This panel closes the lower rear of an exhausted wet bench. x runs from the bench's middle, z from the floor; 20 a year.

- Fills the space between side walls at x ±818, z 50 to 975; welded to them and to floors, tub and girders.
- Girders meet it at x −14 to 36 and outside ±793. The tub's edge reaches z 472. Above that, hands must reach valves on both sides.
- A holding tank slides out through it: x −789 to −319, z 77 to 397. A gasketed cover shuts this way, and must hold leaked acid standing up to z 290.
- Pipes of 20 pass at (−8, 500) and (−258, 69), one of 50 at (100, 350).
- M14 gas unions at (600, 500) and (350, 940).
- Four push-in cable clips inside, stem 6 x 8 long, z 900, x 202.5 to 637.5.
- Suction inside up to 300 Pa; acid vapour.

One flat panel, 1636 x 925 mm, routed from 12 mm PP, which welds to its neighbours and stands acid.

The tank's opening is 478 x 324 mm, from z 76 to 400, so the tank passes with 4 mm at each side. Its lower part lies below the possible leak level. The cover's 24 M4 threads are therefore blind, 9.5 deep from outside: 2.5 mm of sheet stays behind each, and no leak can follow a screw. They stand about 70 mm apart to press the gasket evenly.

Two hand openings of 700 x 320 mm, centred at x ±410, z 700, lie clear of tub and girders. They see only air, so their M5 cover threads go right through.

Pipe holes are 0.4 mm over the pipe, close enough to weld round. The clip holes go in 9 mm from the inside and stay blind too. Threads are cut in a jig from the outer face.

CAD program (CadQuery, mm):

```python
"""Lower back, lying on its outer face: z = 0 is outside, and y runs up the bench from the sheet's middle."""

import math
import cadquery as cq


class Area:
    """A rectangle: (x, y) on a level piece, (x, z) on one that faces forward, (y, z) on one that faces sideways."""

    def __init__(self, u0, u1, v0, v1):
        self.u0, self.u1, self.v0, self.v1 = u0, u1, v0, v1
        self.w = u1 - u0
        self.h = v1 - v0
        self.u = (u0 + u1) / 2
        self.v = (v0 + v1) / 2

    def grown(self, d):
        return Area(self.u0 - d, self.u1 + d, self.v0 - d, self.v1 + d)

    def rim(self, across, up):
        """Evenly spaced places round the edge."""
        return [(self.u0 + self.w * i / (across - 1), self.v0 + self.h * k / (up - 1))
                for i in range(across) for k in range(up) if i in (0, across - 1) or k in (0, up - 1)]

    def spaced(self, pitch):
        """Places round the edge, that far apart at most."""
        return self.rim(math.ceil(self.w / pitch) + 1, math.ceil(self.h / pitch) + 1)


def about(u, v, w, h):
    return Area(u - w / 2, u + w / 2, v - h / 2, v + h / 2)


def row(middle, pitch, count):
    return [middle + pitch * (k - (count - 1) / 2) for k in range(count)]


HALF = 838
BASE = 50
LIP = 975
SHEET = 12
SIDE = 20
BAR = 20
CORNER = 4
INNER = HALF - SIDE
BLIND_M4 = 9.5
BAY = Area(-292, 708, 0, 310)
LOWER_BACK = Area(-INNER, INNER, BASE, LIP)
SERVICE = [about(x, 700, 700, 320) for x in row(0, 820, 2)]
COVER_SCREW_LAP = 14
COVER_SCREW_PITCH = 125
COVER_CORNER = 12
BULKHEAD_X = BAY.u0 - BAR

HOLDING_PLAN = Area(-789, -319, 200, 1100)  # the holding tank, seen from above
HOLDING_BOTTOM = 77
TANK_OPENING = Area(HOLDING_PLAN.u0 - 4, HOLDING_PLAN.u1 + 4, HOLDING_BOTTOM - 1, 400)  # in the lower back: the tank comes out through it
TANK_COVER_SCREWS = TANK_OPENING.grown(COVER_SCREW_LAP).spaced(75)
PIPE_D = 20
PIPE_WALL = 3
SOCKET = 14
STUB = 40
PIPE_BORE = PIPE_D - 2 * PIPE_WALL
MAIN_D = 50
MAIN_X = 100
MAIN_Z = 350
WATER_Z = 500
MANIFOLD = Area(-33, 17, 225, 545)
ROOM_DRAIN = (BULKHEAD_X + STUB + SOCKET, BASE + SHEET + PIPE_BORE / 2)  # the bore lies flush with the floor of the holding tank's room
GAS_THREAD = 14
NITROGEN_AT = (600, 500)
MOTOR_PURGE_AT = (350, 940)
PLENUM_CLIPS = [(x, 900) for x in row(420, 145, 4)]


def level(z=0):
    """A workplane in the (x, z) of the standing sheet, which lies here about its middle."""
    return cq.Workplane("XY", origin=(0, -LOWER_BACK.v, z))


def patch(area, r):
    """A rectangular window with corners of r."""
    return level().center(area.u, area.v).rect(area.w, area.h).extrude(SHEET).edges("|Z").fillet(r)


def drill(d, places, z0, z1):
    return level(z0).pushPoints(places).circle(d / 2).extrude(z1 - z0)


def cover_screws(opening):
    return opening.grown(COVER_SCREW_LAP).spaced(COVER_SCREW_PITCH)


ports = [(PIPE_D + 0.4, [(MANIFOLD.u, WATER_Z), ROOM_DRAIN]), (MAIN_D + 0.4, [(MAIN_X, MAIN_Z)]),
         (GAS_THREAD, [NITROGEN_AT, MOTOR_PURGE_AT])]

part = cq.Workplane("XY").rect(LOWER_BACK.w, LOWER_BACK.h).extrude(SHEET)
for window, corner in [(a, COVER_CORNER) for a in SERVICE] + [(TANK_OPENING, CORNER)]:
    part = part.cut(patch(window, corner))
for d, places in [(5, cover_screws(a)) for a in SERVICE] + ports:
    part = part.cut(drill(d, places, 0, SHEET))
part = part.cut(drill(6, PLENUM_CLIPS, SHEET - 9, SHEET))
part = part.cut(drill(4, TANK_COVER_SCREWS, 0, BLIND_M4))  # blind, so that no leak follows them

result = part
```
